A servo motor's rotor has two rows of magnets, each on a body of its own. Design that body.

- Shaft seat: plain, without key or flat, 16.028 to 16.036 mm.
- Torque: 3.82 Nm peak, shared by two bodies; speed up to 5000 rpm.
- Ten arc magnets to a row: inner radius 15.42 mm, 32° wide, 17.9 long, 3.5 thick at their edges. They are bonded on and wrapped later, and need even spacing while the glue cures.
- The magnets' flux returns through the body and is practically steady.
- The two rows stand end to end in 36 mm.
- 40,000 a year, at low cost.

Steady flux means that a solid body will do. Pressed and sintered iron powder gives the whole outline in one stroke, which suits 40,000 a year.

The body is 30.8 mm across, which leaves 0.02 mm for glue under the magnets, and 18 long, half of the row length. Ten ribs stand between the magnets. At 36° spacing the gaps are about 1.08 mm wide, so ribs of 0.9 mm space the magnets with a little play. They rise 0.5 mm, far below the magnets' edges and the wrap.

The press cannot hold the fit, so the bore is reamed to 16 H7, and the body is shrunk on. The least interference is 0.010 mm, about 30 MPa of pressure. With friction of 0.12 that carries about 25 Nm, against 1.9 Nm needed. Chamfers of 0.3 mm lead the shaft in.

The part in build123d (millimetres):

```python
"""Rotor core."""

from build123d import *

LEAD_IN = 0.3
POLES = 10
CORE_D = 30.8
ROTOR_L = 36  # two solid rings, since the rotor's flux is steady
RIB_W = 0.9
RIB_H = 0.5
SEAT_D = 16


def rotor_outline():
    """The ribs space the magnets."""
    with BuildSketch() as outline:
        Circle(CORE_D / 2)
        with PolarLocations(CORE_D / 2, POLES, 180 / POLES):
            RectangleRounded(2 * RIB_H, RIB_W, 0.25)
    return outline.sketch


with BuildPart() as part:
    with BuildSketch():
        add(rotor_outline())
    extrude(amount=ROTOR_L / 4, both=True)
    Hole(SEAT_D / 2)
    chamfer([e for e in part.edges().filter_by(GeomType.CIRCLE) if abs(e.radius - SEAT_D / 2) < 0.01], LEAD_IN)

result = part.part
```
